Six arms of a crop-spraying drone are clamped between two plates. This is the upper one. It also carries the electronics deck and the hood, and the motor plugs below it must stay within reach.

- Datum: the centre, x forward. Arms at 30° and every 60°.
- Seats under it: 44 x 56 mm, centred 110 mm out, with four M4 bolts at ±14 mm along and ±22.8 mm across, and one M3 in the middle.
- Deck posts, M3: (±72, ±12).
- Hood posts, M3: six on a 116 mm radius, from 0°.
- Motor plugs: one towards each arm, 15.6 mm wide, outer end 62 mm from the centre. They are lifted out upward.
- Load: each arm pushes inward with 1,460 N in the plate's plane.
- The hood's walls are 152 mm out at the arms and 137 mm out between them.
- Quantity: 1,000 a year, used where spray and wash water may get in.

The plugs decide the shape. They must come up through the plate, so its middle is a hexagonal opening, 128 mm across flats, with its corners towards the arms. A 12 mm radius in each corner still clears a 15.6 mm plug.

What remains is a ring. Between opening and outer edge it is 66 mm wide, less one 3.4 mm hole. Six equal inward pushes at 60° put the same 1,460 N along the ring, so the mean stress is 1,460 / (62.6 x 2) = 12 MPa.

That allows 2 mm 7075-T6 sheet, laser-cut and anodised. Lobes reach 141 mm to cover the seats, and the edge stands at 130 mm between them, inside the hood. The deck's posts come just outside the opening's flats, with 6.3 mm of metal between hole and edge.

The part in build123d (millimetres):

```python
"""Top plate."""

import math
from build123d import *

ARM_Z = 472  # height of the arm tubes' axes
ARM_ANGLES = [30 + 60 * k for k in range(6)]
M3_FREE = 3.4
M4_FREE = 4.5
PLATE_T = 2
SEAT_X = 110
SEAT_BOLTS = [(x, y) for x in (-14, 14) for y in (-22.8, 22.8)]
PLATE_PLAN = (141, 33, 130, 17, 6)  # lobe radius and half width, scallop radius and half width, corner
OPENING_R = 64
DECK_POSTS = [(x, y) for x in (-72, 72) for y in (-12, 12)]
CANOPY_POST_R = 116
CANOPY_POSTS = [(CANOPY_POST_R * math.cos(math.radians(a)), CANOPY_POST_R * math.sin(math.radians(a))) for a in range(0, 360, 60)]


def outline(points, plane=Plane.XY, radius=0):
    """A closed polygon on a plane, its corners rounded if asked."""
    area = sum(a[0] * b[1] - a[1] * b[0] for a, b in zip(points, [*points[1:], points[0]]))
    with BuildSketch(plane) as sketch:
        Polygon(*(points if area > 0 else points[::-1]), align=None)
        if radius:
            fillet(sketch.vertices(), radius)
    return sketch.sketch


ARMS = [Pos(0, 0, ARM_Z) * Rot(0, 0, a) for a in ARM_ANGLES]


def star(lobe_r, lobe_half, scallop_r, scallop_half, corner):
    """The body's plan: a lobe at each arm and a scallop between."""
    sector = [(0, lobe_r, -lobe_half), (0, lobe_r, lobe_half), (30, scallop_r, -scallop_half), (30, scallop_r, scallop_half)]
    corners = [Vector(x, y).rotate(Axis.Z, arm + turn) for arm in ARM_ANGLES for turn, x, y in sector]
    return outline([(p.X, p.Y) for p in corners], radius=corner)


def seat_bolts():
    return [tuple((arm * Pos(SEAT_X + x, y, 0)).position)[:2] for arm in ARMS for x, y in SEAT_BOLTS]


def cross_bolts():
    return [tuple((arm * Pos(SEAT_X, 0, 0)).position)[:2] for arm in ARMS]


with BuildPart() as plate:
    with BuildSketch():
        add(star(*PLATE_PLAN))
        with Locations(seat_bolts()):
            Circle(M4_FREE / 2, mode=Mode.SUBTRACT)
        with Locations(cross_bolts() + DECK_POSTS + CANOPY_POSTS):
            Circle(M3_FREE / 2, mode=Mode.SUBTRACT)
        RegularPolygon(OPENING_R, 6, major_radius=False, rotation=30, mode=Mode.SUBTRACT)
        fillet(vertices().filter_by(lambda v: abs(Vector(v).length - OPENING_R / math.cos(math.pi / 6)) < 0.1), 12)
    extrude(amount=PLATE_T)

result = plate.part
```
